This upright plate is the spine of a 130 g walking toy, joining the motor frame in front to the battery bay behind; a child assembles it without glue, and 30,000 are needed a year. With x from the centre line and z from the motor shaft, it receives two 3 mm motor plates centred at x ±10.9, each with tenons 5.1 mm high at z 3.5 and 29 and a 3 mm high finger at z 51 that passes right through. Bay sides and arms, also 3 mm thick with inner faces at x ±16.5, enter from the sides with headed tenons made to grip a 3 mm plate: 10.1 mm high at z 13 and 42 for the sides, 5.1 mm at z 26.5 for the arms; the bay's roof and floor, whose outer faces lie at z 57.5 and −12.5, bring 10.1 mm wide headed tenons at x ±10.

Every neighbour either plugs in from the front or slides in from an edge, so the plate needs two kinds of opening. I laser-cut it from 3 mm plywood, the thickness the headed tenons grip.

The motor plates get closed mortises 5 mm high, which squeeze their tenons by 0.1 mm, and 3.15 mm wide, so a thick sheet still enters. The fingers get 3.15 mm square holes. Sides, arms, roof and floor get open notches 3 mm deep, each with a 0.3 mm lead-in to help small hands.

The outline is 39 × 70 mm, flush with the outer faces of the bay. The tightest spot is between each finger's hole and the roof's notch above it; 1.9 mm of wood remains there.

The part in FreeCAD (millimetres):

```python
"""Bulkhead, drawn lying flat: y here is the height z from the motor shaft, and the thickness runs from z = 0 at the back face to PLY at the front."""

import FreeCAD as App
import Part
from FreeCAD import Vector

PLY = 3  # each lot of sheets is measured, and the joints are cut to that thickness
PLAY = 0.15  # room for the scatter of the sheet's thickness, in mortises and under heads
TENON, WIDE_TENON = 5, 10
LEAD_IN = 0.3
CASE_X = 9.4  # half the gearbox's width
SHAFT_L = 37
FLAT_L = 8
SHOULDER_X = SHAFT_L / 2 - FLAT_L  # where the flats begin
PLATE_X = CASE_X  # inner face; two bolts draw the plates on to the gearbox
TENON_Z = (3.5, 29)
KEEPER_H = 3
KEEPER_PLAY = 1
BAY_X = SHOULDER_X + 2 * PLY  # inner face of the bay sides, the arms and the crank discs
BAY_BOTTOM = -12.5
BAY_TOP = 57.5
BAY_TENON_Z = (13, 42)  # the lower one, which stands clear of the crank disc
END_TENON_X = 10
GUIDE_Z = 26.5
HOLDER_L = 58
HOLDER_Z = BAY_BOTTOM + PLY + HOLDER_L / 2
KEEPER_Z = HOLDER_Z + HOLDER_L / 2 + KEEPER_PLAY
SIDES = (1, -1)


def span(x0, x1, y0, y1):
    """A rectangle between two x and two y, PLY thick."""
    return Part.makeBox(x1 - x0, y1 - y0, PLY, Vector(x0, y0, 0))


def notch(width, depth=PLY):
    """An open notch that runs in toward -x from an edge, with a lead-in."""
    half = width / 2
    corners = [(0, -half - LEAD_IN), (0, half + LEAD_IN), (-LEAD_IN, half), (-depth, half), (-depth, -half), (-LEAD_IN, -half)]
    points = [Vector(x, y, 0) for x, y in corners]
    return Part.Face(Part.makePolygon(points + points[:1])).extrude(Vector(0, 0, PLY))


def location(x, y, angle):
    """A place in the sheet, turned about z."""
    return App.Placement(Vector(x, y, 0), App.Rotation(Vector(0, 0, 1), angle))


def both_edges(x, *heights):
    """Places on the left and right edges, each with its x pointing outward."""
    return [location(side * x, z, 90 - 90 * side) for side in SIDES for z in heights]


def placed(shape, places):
    """A copy of the shape at each place."""
    return [shape.transformed(place.toMatrix()) for place in places]


edge, plate = BAY_X + PLY, PLATE_X + PLY / 2
mortise_x, keeper_y = (PLY + PLAY) / 2, (KEEPER_H + PLAY) / 2

cuts = placed(span(-mortise_x, mortise_x, -TENON / 2, TENON / 2), both_edges(plate, *TENON_Z))
cuts += placed(span(-mortise_x, mortise_x, -keeper_y, keeper_y), both_edges(plate, KEEPER_Z + KEEPER_H / 2))
cuts += placed(notch(WIDE_TENON), both_edges(edge, *BAY_TENON_Z))
cuts += placed(notch(TENON), both_edges(edge, GUIDE_Z))
cuts += placed(notch(WIDE_TENON), [location(side * END_TENON_X, z, out) for side in SIDES for z, out in ((BAY_BOTTOM, -90), (BAY_TOP, 90))])

result = span(-edge, edge, BAY_BOTTOM, BAY_TOP).cut(cuts).removeSplitter()
Part.show(result)
```
